Datum: the front face of the aft bearing; z runs aft, in mm.
- Drives a boat's propeller straight from a motor rotor inside a sealed pod.
- Bearings: 6001 (bore 12) from 0 to 8, which locates the shaft both ways; 608 (bore 8) from -133 to -126.
- Rotor: bore 14, from -123 to -71, slid on from the front and bonded.
- Two lip seals for a 10 mm shaft, from 14 to 28.
- Propeller: hub from 35 to 63, bore 9.2, with a slot in its front face for a 4 mm cross pin at 38. An M8 lock nut and a washer hold it behind.
- 4,800 rpm, 1.4 N m, peak 2.6 N m; thrust 140 N ahead or astern.
- River water aft of the seals. 120 a year.

Everything that slides on from behind has to pass over the seals' track without scoring it. This sets the order of diameters: 12 at the bearing, 10 under the seals, 9 at the propeller, with a taper from 9 up to 10. Bearing and clip pass clear over the track, and the seals' lips pass clear over the pin's hole.

The shaft is turned from 316 for river water, then ground and passivated. Bare, the seals' track would be too soft: 316 has about 200 HV, and lips in silty water want about 55 HRC, or 600 HV. They would wear a groove and let water into the pod. So the track is hard-chromed, to 800 HV or more: it is turned to 9.9, plated, and ground to 10, which leaves 0.05 of chrome. The chrome runs out on the taper and is polished there, so that no edge cuts the lips as they slide on. The model shows the finished 10, chrome included.

- **Thrust:** astern, the 14.5 shoulder bears on the 6001. Ahead, a clip in an 11.5 groove does; 140 N on its edge is about 15 MPa.
- **Rotor:** a 13.96 seat leaves a thin film for the adhesive, and a 16 mm collar stops the rotor.
- **Drive:** the 3.99 hole holds the pin by press fit. At 2.6 N m each side carries 2.6 ÷ 0.009 = 289 N, or 23 MPa in shear. The pin also takes the hub's ahead thrust.
- **Front:** an 11 mm shoulder behind an 8 mm seat for the 608.

The model, in build123d:

```python
"""Propeller shaft. z runs aft, and the front face of the aft bearing, the brief's datum, lies at z = 35."""

from build123d import *

SPIGOT = 16
NOSE_JOINT = -107
STACK = 48
STACK_END = -38
ROTOR_SEAT = 14
FRONT_BEARING, THRUST_BEARING, LIP_SEAL = (8, 22, 7), (12, 28, 8), (10, 22, 7)  # 608, 6001; bore, outside, width
FRONT_BEARING_Z, THRUST_Z, SEAL_Z = NOSE_JOINT + SPIGOT - FRONT_BEARING[2], 35, 49
SHAFT_CLIP = (11.5, 1.1)
HUB = 28
HUB_Z = 70
DRIVE_PIN_Z = 73
SHAFT_END = 111
DRIVE_PIN_HOLE = 3.99
PROP_SEAT = 9
SHAFT_THREAD_Z = HUB_Z + HUB - 3
# The seals' track is drawn as finished: turned to 9.9, hard-chromed, and ground to 10
SHAFT_OUTSIDE = [(7, FRONT_BEARING_Z), (FRONT_BEARING[0], FRONT_BEARING_Z + 0.5), (FRONT_BEARING[0], FRONT_BEARING_Z + FRONT_BEARING[2]), (11, FRONT_BEARING_Z + FRONT_BEARING[2]), (11, STACK_END - STACK - 3),
                 (ROTOR_SEAT - 1, STACK_END - STACK - 3), (ROTOR_SEAT - 0.04, STACK_END - STACK - 2), (ROTOR_SEAT - 0.04, STACK_END + 2), (16, STACK_END + 2), (16, STACK_END + 5), (14.5, STACK_END + 5), (14.5, THRUST_Z),
                 (THRUST_BEARING[0], THRUST_Z), (THRUST_BEARING[0], SEAL_Z - 3), (THRUST_BEARING[0] - 1, SEAL_Z - 2), (LIP_SEAL[0], SEAL_Z - 2), (LIP_SEAL[0], HUB_Z - 3), (PROP_SEAT, HUB_Z - 1),
                 (PROP_SEAT, SHAFT_THREAD_Z - 1), (8, SHAFT_THREAD_Z), (8, SHAFT_END - 1), (6, SHAFT_END)]


def turned_section(outside, bore=0):
    """Half the section of a turned piece, in the XZ plane. bore: a diameter right through, or a profile."""
    if not isinstance(bore, list):
        bore = [(bore, outside[0][1]), (bore, outside[-1][1])]
    points, edges = outside + [p[:2] for p in bore[::-1]], []
    if bore[0][0] == 0 and outside[0][0] == 0 or bore[0][1] != outside[0][1]:
        points.append((0, outside[0][1]))
    for a, b in zip(points, points[1:] + [points[0][:2]]):
        start, end = (a[0] / 2, a[1]), (b[0] / 2, b[1])
        if start != end:
            with BuildLine(mode=Mode.PRIVATE) as line:
                RadiusArc(start, end, -b[2]) if len(b) > 2 else Line(start, end)
            edges += line.edges()
    return Plane.XZ * Face(Wire(edges))


def groove(d0, d1, z, wide):
    """The section of a ring between two diameters."""
    return turned_section([(max(d0, d1), z), (max(d0, d1), z + wide)], min(d0, d1))


ALONG_X = Rot(0, 90, 0)

with BuildPart() as shaft:
    revolve(turned_section(SHAFT_OUTSIDE), Axis.Z)
    revolve(groove(SHAFT_CLIP[0], THRUST_BEARING[0] + 2, THRUST_Z + THRUST_BEARING[2], SHAFT_CLIP[1]), Axis.Z, mode=Mode.SUBTRACT)
    with Locations(Pos(0, 0, DRIVE_PIN_Z) * ALONG_X):
        Hole(DRIVE_PIN_HOLE / 2)

result = shaft.part
```
